- Carries a 400 g compact camera, lens down, above a microscope eyepiece.
- Datums: the axis and top face of the eyepiece's sleeve, 44 mm outside and 34 mm inside.
- The sleeve has two M3 tapped holes at the back, 6 and 22 mm below its top. Screws must not reach the bore.
- Camera base: a vertical plane 27 mm behind the axis. Tripod socket 79.5 mm above the sleeve's top and 20 mm to the side; camera back at 92.5 mm.
- Camera screw: 6.35 mm thread, 5.5 mm long, on a 4.7 mm stem. It stands out 4.5 mm in use, must sink below the surface while the camera is slid on, and may not fall out.
- A 16 mm washer and a knob bear on the far side.
- Tightening puts up to 1 N m on the camera, which must not pivot.
- The lens may shift 0.3 mm under the camera's weight.

The camera screw decides the thickness. A 7 mm counterbore, 6 mm deep, swallows the 5.5 mm thread, and a 2.5 mm floor with a 4.9 mm hole keeps it captive. That makes the plate 8.5 mm thick, so 4 N bends it by only about 0.003 mm.

I mill it in one piece from 6061-T6 bar and black anodise it. The plate is 37 mm wide, and the screw lies 20 mm off centre, outside it. So the top widens into a lobe reaching 35 mm, with 6 mm radii for the cutter.

A lip 3 mm thick stands 8 mm over the camera's back and stops it pivoting. At 1 N m and a 15 mm lever it takes 67 N.

At the foot, a saddle of 22 mm radius and 31.5 mm height seats on the sleeve. Counterbores 6 mm deep from behind leave 7.5 mm under the heads, so M3 × 12 screws engage 4.5 mm and stop short of the bore.

The part in OpenSCAD (millimetres):

```openscad
// Bracket, lying on its back: y runs up from the foot, z forward from the back face.
// The sleeve's axis is at x = 0, z = 35.5 and its top face at y = 31.5.
// FOOT_Z, BOLT_ZS and CAMERA_Z are heights above a level 59.5 below that top face.

$fn = 96;
eps = 0.01;

LEAD = 0.5;  // lead-in chamfers
SLEEVE_D = 44;
BOLT_ZS = [37.5, 53.5];
FOOT_Z = 28;
BACK_Y = 35.5;
PLATE_W = 37;
PLATE_L = 127;
PLATE_T = 8.5;
LOBE_X = 35;
LOBE_L = 31.5;
LOBE_R = 6;
LIP_H = 16.5;
LIP_T = 3;
LIP_CORNER = 2;
SADDLE_H = 18.5;
SADDLE_L = 31.5;
FOOT_CHAMFER = 5;
BOLT_HOLE = 3.4;
BOLT_CBORE = 6.5;
BOLT_SINK = 6;
CAMERA_X = 20;
CAMERA_Z = 139;
CAMERA_CBORE = 7;
CAMERA_HOLE = 4.9;
CAMERA_SINK = 6;

half = PLATE_W / 2;
lobe_y = PLATE_L - LOBE_L;
lip_y = PLATE_L - LIP_T;

// Points of an arc about c, from angle a to angle b.
function arc(c, r, a, b, n = 24) =
    [for (i = [0:n]) let (t = a + (b - a) * i / n) c + r * [cos(t), sin(t)]];

module outline() {
    polygon(concat(
        [[-half, 0], [half, 0]],
        arc([half + LOBE_R, lobe_y - LOBE_R], LOBE_R, 180, 90),
        arc([LOBE_X - LOBE_R, lobe_y + LOBE_R], LOBE_R, -90, 0),
        [[LOBE_X, PLATE_L], [-half, PLATE_L]]
    ));
}

module side() {
    polygon([
        [FOOT_CHAMFER, 0], [PLATE_L, 0], [PLATE_L, LIP_H], [lip_y, LIP_H], [lip_y, PLATE_T],
        [SADDLE_L, PLATE_T], [SADDLE_L, SADDLE_H], [0, SADDLE_H], [0, FOOT_CHAMFER]
    ]);
}

// Counterbored hole, down from z = 0.
module counterbore_hole(hole, cbore, sink, depth) {
    translate([0, 0, -depth - eps])
        cylinder(d = hole, h = depth + 2 * eps);
    translate([0, 0, -sink])
        cylinder(d = cbore, h = sink + eps);
}

difference() {
    intersection() {
        linear_extrude(SADDLE_H)
            outline();
        rotate([90, 0, 90])
            linear_extrude(2 * PLATE_W, center = true)
                side();
    }

    // Lip corners
    for (x = [-half, LOBE_X])
        translate([x, lip_y - eps, LIP_H])
            rotate([-90, 0, 0])
                cylinder(r = LIP_CORNER, h = LIP_T + 2 * eps, $fn = 4);

    // Sleeve saddle
    translate([0, -eps, BACK_Y])
        rotate([-90, 0, 0])
            cylinder(d = SLEEVE_D, h = SADDLE_L + 2 * eps, $fn = 192);

    // Bolts, sunk from below
    for (z = BOLT_ZS)
        translate([0, z - FOOT_Z, 0])
            rotate([180, 0, 0])
                counterbore_hole(BOLT_HOLE, BOLT_CBORE, BOLT_SINK, SADDLE_H);

    // Camera screw, with its lead-in
    translate([CAMERA_X, CAMERA_Z - FOOT_Z, PLATE_T]) {
        counterbore_hole(CAMERA_HOLE, CAMERA_CBORE, CAMERA_SINK, PLATE_T);
        translate([0, 0, -LEAD])
            cylinder(r1 = CAMERA_CBORE / 2, r2 = CAMERA_CBORE / 2 + LEAD + eps, h = LEAD + eps);
    }
}
```
